- Gives lift high on one flank of a flooded pool robot, so that it stays upright. Must displace at least 0.2 L.
- Datum: a level ledge with two upright pegs, 90 mm apart along the robot, 10 mm high and tapering from 4.4 to 4.05 mm.
- Room, from the line through the pegs: 35 mm inboard, where a removable filter passes; 13 mm outboard at the ledge, falling to 4 mm at 22 mm height under a sloping shell.
- From 30 mm height, snap tabs reach in to 16 mm inboard of the peg line.
- A cover lies 52 mm above the ledge at the front end and rises to 64 mm at the rear. Length up to 190 mm, centred between the pegs.
- The same piece must serve both flanks.
- Chlorinated water at 0.4 bar; fitted by hand, without glue.
- 80,000 a year.

The free room is an L: wide and low at the ledge, narrow and tall beside the filter. I fill it with one moulded block of closed-cell foam, which keeps its lift if the skin is scratched. A hollow float would sink with one leak.

The foot is 44 mm wide, and its outer side slopes with the shell. The upright part is about 15 mm thick, passes inboard of the snap tabs and ends at 50 mm, just under the cover. The section is 1,360 mm², and over 170 mm that displaces 0.23 L, or 2.3 N of lift before the foam's own weight. That is without pressure. At 0.4 bar the gas in a soft foam can shrink by up to 28% (1.01 / 1.41 bar), which would leave only 0.17 L. The foam must therefore be a stiff grade that loses no more than 12% there. Expanded polypropylene of 60 g/L, which takes about 3 bar to squeeze by a quarter, is stiff enough.

Two blind holes of 4.1 mm, 11 mm deep, grip the thicker pegs. The low cover over the front end is a second stop against floating off. Both ends are alike, so a half turn makes it fit the other flank, and one mould does for both. The ends lean by 1.5° for release.

The model, in CadQuery:

```python
"""Float."""

import cadquery as cq

SIDES = (1, -1)
PEG_D = 4
FLOAT_LENGTH = 170
FLOAT_PEG_Y = 45

side = [(-34, 0), (10, 0), (9.7, 8.5), (0, 22), (-16.5, 24), (-17.3, 50), (-32.7, 50)]
body = (
    cq.Workplane("XZ")
    .polyline(side)
    .close()
    .extrude(FLOAT_LENGTH / 2, both=True)
)
body = body.edges("|Y").edges(cq.selectors.BoxSelector((-40, -90, 20), (10, 90, 60))).fillet(3)
body = body.edges("|Y").edges(cq.selectors.NearestToPointSelector((9.7, 0, 8.5))).fillet(2)

# The ends lean in by the draft
ends = cq.Workplane("XY").rect(80, FLOAT_LENGTH).extrude(60, taper=1.5)

pegs = (
    cq.Workplane("XY")
    .pushPoints([(0, s * FLOAT_PEG_Y) for s in SIDES])
    .circle((PEG_D + 0.1) / 2)
    .extrude(11, taper=1)
)

result = body.intersect(ends).cut(pegs)
```
